At each end of a row of AA cells, a battery box needs a terminal that joins the cells to a wire; 10,000 a year. Measure from the centre of its 2 mm rivet in the box's floor. The cell's axis lies 4.6 mm to one side, and the end wall 5.4 mm ahead. At one end of the row a cell's plus pip touches 7.65 mm above the floor; at the other a soldered spring presses with up to 6 N at 14.65 mm. Plastic ribs stand 6.3 mm apart about the cell's axis. The lower cell's can leaves only 0.35 mm over the floor. From 3.9 to 8.7 mm behind the rivet the floor has a window, through which the wire comes up from below and is soldered clear of the plastic. The current is 3 A, and the wire is 1.5 mm thick over its insulation.

Both ends of the row can share one shape if the upright is tall enough for either cell. So the plate is 6 mm wide and rises 17.65 mm, 3 mm past the higher contact point. The end wall backs it, and it need not be a spring itself.

Phosphor bronze solders well and bends without cracking; nickel plating keeps the contact clean. The sheet is 0.3 mm thick, because the foot has to pass under the lower cell in a 0.35 mm gap. At 3 A the plate's 1.8 mm² carries 1.7 A/mm². The tag is the narrowest place: its 0.9 mm² carries 3.3 A/mm², which over 3 mm of length makes only a few milliwatts of heat.

One die blanks the strip and bends it up with a 0.9 mm inside radius. The foot has a 2.05 mm hole for the rivet. Behind it a tag 3 mm wide with a 1.2 mm hole takes the wire, away from the face where the cell presses.

CAD program (CadQuery, mm):

```python
"""End contact. Serves as plus and as minus; the wire is soldered to its tag."""

import cadquery as cq

PACK_GAP = 2
SHELL_WALL = 1.5
CELL_Z = (11.15, 18.15)
BOX_FLOOR = PACK_GAP + SHELL_WALL
CONTACT_T = 0.3
CONTACT_R = 0.9
CONTACT_HALF = 3
END_RIVET = 4.6
CONTACT_FOOT, CONTACT_HOLE = 4.2, 2.05  # rivet to the start of the bend
TAG_Y, TAG_HALF, TAG_HOLE = -6.3, 1.5, 1.2  # an end contact's solder tag

BEND_TOP = CONTACT_T + CONTACT_R
END_LEFT, END_RIGHT, END_EDGE = -END_RIVET - CONTACT_HALF, CONTACT_HALF - END_RIVET, 1.9
PLATE_TOP = CELL_Z[1] + CONTACT_HALF - BOX_FLOOR

face = CONTACT_FOOT + CONTACT_R

# foot, bend and plate in one bent strip
strip = (
    cq.Workplane("YZ", origin=(END_LEFT, 0, 0))
    .moveTo(-CONTACT_HALF, 0)
    .lineTo(CONTACT_FOOT, 0)
    .tangentArcPoint((face + CONTACT_T, BEND_TOP), relative=False)
    .lineTo(face + CONTACT_T, PLATE_TOP)
    .lineTo(face, PLATE_TOP)
    .lineTo(face, BEND_TOP)
    .tangentArcPoint((CONTACT_FOOT, CONTACT_T), relative=False)
    .lineTo(-CONTACT_HALF, CONTACT_T)
    .close()
    .extrude(END_RIGHT - END_LEFT)
)

# the foot's riveted end, with the solder tag
rivet_end = (
    cq.Workplane("XY")
    .polyline([
        (END_RIGHT, -CONTACT_HALF),
        (-TAG_HALF, -CONTACT_HALF),
        (-TAG_HALF, TAG_Y - TAG_HALF),
        (TAG_HALF, TAG_Y - TAG_HALF),
        (TAG_HALF, -CONTACT_HALF),
        (END_EDGE, -CONTACT_HALF),
        (END_EDGE, CONTACT_HALF),
        (END_RIGHT, CONTACT_HALF),
    ])
    .close()
    .extrude(CONTACT_T)
)

# rivet hole and wire hole
holes = (
    cq.Workplane("XY")
    .circle(CONTACT_HOLE / 2)
    .moveTo(0, TAG_Y)
    .circle(TAG_HOLE / 2)
    .extrude(CONTACT_T)
)

result = strip.union(rivet_end).cut(holes)
```
